- Stiffens the corner between a bench's vertical front leg and the horizontal beam behind it, so that the leg cannot swing fore and aft.
- Datum: the lower fixing point, 24 mm behind the leg's rear face. The upper point is 259.6 mm away, up and back at 45°, and 24 mm below the beam.
- At each point there is a steel lug 3 mm thick, standing upright in the plane of leg and beam, with a hole for an M8 bolt.
- Load: about 750 N along the line between the points, push or pull, when the leg exerciser ahead of the leg is loaded.
- The buyer fits it with hand tools.
- Indoors, with sweat.
- Yearly need: 20,000.

A load of 750 N between two bolts calls for a light strut that doesn't buckle. A 15.9 mm round tube with a 1.2 mm wall, in S235, does this in one piece if its ends are pressed flat and pierced. No end fittings have to be welded on.

Each flat is 32 mm long, 2.4 mm thick and about 24 mm wide. Beside the 9 mm hole, 36.6 mm² is left, so 750 N makes about 20 MPa. The flat lies against one side of the lug, about 2.7 mm off its middle; that adds some 140 MPa of bending there, still below 235 MPa.

The hole sits 15 mm from the end. That is enough metal behind the bolt, and the square corners of the flat still clear leg and beam by nearly 5 mm. Flattening closes the tube, so a 3 mm hole in one wall vents it during washing and powder coating.

The part in CadQuery (millimetres):

```python
"""Brace. A straight tube with both ends pressed flat; its lower eye is the origin.

z runs along the brace to its upper eye; on the bench that line leans back at 45 degrees.
"""

from math import pi, radians, sin
import cadquery as cq

INCH = 25.4
TUBE = 1.375 * INCH
SLIM = 0.625 * INCH  # outside diameter of the brace's tube
M8_HOLE = 9
HALF = TUBE / 2
BEAM_Z = 435
BRACE_ANGLE, BRACE_LOW_Z = 45, 210
BRACE_WALL, BRACE_VENT, BRACE_VENT_AT = 1.2, 3, 70
BRACE_FLAT, BRACE_EDGE = 32, 15  # its bolted ends
LUG_REACH = 24
BRACE = (BEAM_Z - HALF - LUG_REACH - BRACE_LOW_Z) / sin(radians(BRACE_ANGLE))  # from eye to eye

width, taper = pi * (SLIM - BRACE_WALL) / 2 + BRACE_WALL, 1.2 * SLIM
end, root, mouth = (z - BRACE_EDGE for z in (0, BRACE_FLAT, BRACE_FLAT + taper))


def transition(inset):
    """The loft from the flat end to the round tube, inset from the outside."""
    r = BRACE_WALL - inset
    x = width / 2 - BRACE_WALL
    return (
        cq.Workplane("XY", origin=(0, 0, root))
        .moveTo(-x, -r)
        .lineTo(x, -r)
        .threePointArc((x + r, 0), (x, r))
        .lineTo(-x, r)
        .threePointArc((-x - r, 0), (-x, -r))
        .close()
        .workplane(offset=taper)
        .circle(SLIM / 2 - inset)
        .loft(ruled=True)
    )


eye = cq.Workplane("XZ").circle(M8_HOLE / 2).extrude(SLIM / 2, both=True)
brace = (
    cq.Workplane("XY", origin=(0, 0, end))
    .slot2D(width, 2 * BRACE_WALL)
    .extrude(BRACE_FLAT)
    .union(transition(0))
    .cut(transition(BRACE_WALL - 0.01))
    .cut(eye)
    .mirror("XY", (0, 0, BRACE / 2), union=True)
)

tube = (
    cq.Workplane("XY", origin=(0, 0, mouth))
    .circle(SLIM / 2)
    .circle(SLIM / 2 - BRACE_WALL)
    .extrude(BRACE - 2 * mouth)
)
vent = (
    cq.Workplane("XZ", origin=(0, 0, BRACE_VENT_AT - BRACE_EDGE))
    .circle(BRACE_VENT / 2)
    .extrude(-SLIM)
)

result = brace.union(tube).cut(vent)
```
